This gear turns the hollow input shaft of a reducer in a robot's forearm drive. A fixed-ratio pinion beside the shaft drives it. Positions are measured from the shaft's end face, with "behind" meaning away from the reducer.

- Pinion: module 1.5, 40 teeth, 20 degree pressure angle, axis 78 mm away. Its teeth run from 13 mm behind the face to 4 mm ahead of it.
- Shaft: 70 mm outside, 57 mm bore, six M3 threads 10 mm deep on a 63.5 mm circle in the end face.
- A tube of 55 mm outside diameter passes through the middle and turns separately.
- Room: a wall lies 19 mm behind the face, and a fixed plate 5 mm ahead.
- Torque up to 8 N m in both directions, at up to 3,300 rpm, in grease.
- 400 a year.

The centre distance settles the tooth count: 2 × 78 / 1.5 − 40 = 64 teeth, with a 96 mm pitch circle. The teeth are 15 mm wide and lie inside the pinion's 17 mm, with 1 mm to spare at each end.

The tooth force is small, 8 / 0.048 = 167 N. Speed matters more, about 17 m/s at the pitch line, so the teeth are hobbed in 16MnCr5 and case hardened against wear. Hardening distorts them a little, so each gear is then lapped together with its pinion, and the two stay a pair.

The gear is a flat ring with a 57 mm bore, which leaves 1 mm round the inner tube. A recess 70 mm across and 3 mm deep centres it on the shaft, and I grind that register after hardening so that the teeth run true. Six 3.4 mm holes take the screws from behind. Their heads end 15 mm behind the shaft's face, 4 mm short of the wall.

The model, in build123d:

```python
"""Roll gear. z = 0 is its back face, 12 mm behind the shaft's end face; Z points toward the reducer."""

import math
from typing import NamedTuple
from build123d import *

EDGE = 0.5
CLEAR = {3: 3.4, 4: 4.5, 5: 5.5, 6: 6.6, 8: 9, 10: 11, 12: 13.5, 16: 17.5}
DRILL_POINT = 140
Z = Vector(0, 0, 1)
FLIP = Rot(180, 0, 0)


def circle_of(place, pcd, count, start=0):
    return [place * Rot(0, 0, start + 360 * k / count) * Pos(pcd / 2, 0) for k in range(count)]


def chamfered(profile):
    """Points (radius, z) of a turned profile that is given as (diameter, z) or (diameter, z, chamfer)."""
    points = [Vector(p[0] / 2, p[1]) for p in profile]
    out = []
    for k, (p, here) in enumerate(zip(profile, points)):
        sides = (points[k - 1], points[(k + 1) % len(points)])
        out += [here + (side - here).normalized() * p[2] for side in sides] if p[2:] and p[2] else [here]
    return [(p.X, p.Y) for p in out]


def turned(profile, place=Location()):
    """The body that a profile of (diameter, z, chamfer) gives about the place's Z."""
    half = Face(Wire.make_polygon([(r, 0, z) for r, z in chamfered(profile)]))
    return place * Solid.revolve(half, 360, Axis.Z)


def cut(*bodies):
    add(list(bodies), mode=Mode.SUBTRACT)


def point_of(d):
    return d / 2 / math.tan(math.radians(DRILL_POINT / 2))


def drilled(places, d, depth, above=0):
    cut(*(turned([(0, above), (d, above), (d, -depth), (0, -depth - point_of(d))], place) for place in places))


class Bolts(NamedTuple):
    pcd: float
    count: int
    size: int
    start: float = 0

    def on(self, place=Location()):
        return circle_of(place, self.pcd, self.count, self.start)


class Gear(NamedTuple):
    module: float
    teeth: int
    backlash: float  # off each tooth

    @property
    def pitch_d(self):
        return self.module * self.teeth

    @property
    def tip_d(self):
        return self.module * (self.teeth + 2)


ROLL_GEAR = Gear(1.5, 64, 0.03)
PRESSURE_ANGLE = 20
GEAR_BEARING = (70, 90, 10)
J4_INPUT_X = 346
J4_GEAR_X = 334
J4_INPUT_D = GEAR_BEARING[0]
J4_INPUT_BORE = 57
J4_GEAR_BOLTS = Bolts(63.5, 6, 3)
ROLL_GEAR_BLANK = [(J4_INPUT_BORE, 0, EDGE), (ROLL_GEAR.tip_d, 0), (ROLL_GEAR.tip_d, 15), (J4_INPUT_D, 15, EDGE), (J4_INPUT_D, J4_INPUT_X - J4_GEAR_X), (J4_INPUT_BORE, J4_INPUT_X - J4_GEAR_X)]


def revolved(profile):
    """Starts a turned piece from its profile."""
    with BuildSketch(Plane.XZ) as half:
        Polygon(*chamfered(profile), align=None)
    revolve(half.sketch, Axis.Z)


def flank_of(gear, teeth=None, steps=4):
    """One flank of a tooth from root to tip as (radius, angle from the tooth's middle); teeth: the virtual number of a bevel gear."""
    m, z, pressure = gear.module, teeth or gear.teeth, math.radians(PRESSURE_ANGLE)
    pitch = m * z / 2
    base, root, tip = pitch * math.cos(pressure), pitch - 1.25 * m, pitch + m
    involute = lambda r: math.tan(a := math.acos(min(base / r, 1))) - a
    half = (math.pi / 2 * m - gear.backlash) / (2 * pitch) + involute(pitch)
    radii = [root + (tip - root) * k / steps for k in range(steps + 1)]
    return [(r, half - involute(r)) for r in radii]


def polar(r, angle):
    return Vector(r * math.cos(angle), r * math.sin(angle))


def hobbed(gear, z0, z1):
    """Cuts the gaps of a spur gear; a tooth lies on X."""
    side, step, edges = flank_of(gear), 2 * math.pi / gear.teeth, []
    (root, foot), (tip, crest) = side[0], side[-1]
    for a in (k * step for k in range(gear.teeth)):
        edges += [Edge.make_spline([polar(r, a - t) for r, t in side]), Edge.make_line(polar(tip, a - crest), polar(tip + 0.2, a)),
                  Edge.make_line(polar(tip + 0.2, a), polar(tip, a + crest)), Edge.make_spline([polar(r, a + t) for r, t in side[::-1]]),
                  Edge.make_line(polar(root, a + foot), polar(root, a + step - foot))]
    outside = Face(Wire.make_circle(tip + 2), [Wire(edges)])
    extrude(Pos(0, 0, z0) * outside, amount=z1 - z0, dir=Z, mode=Mode.SUBTRACT)


with BuildPart() as part:
    revolved(ROLL_GEAR_BLANK)
    hobbed(ROLL_GEAR, 0, 15)
    drilled(J4_GEAR_BOLTS.on(Location() * FLIP), CLEAR[3], 13)

result = part.part
```
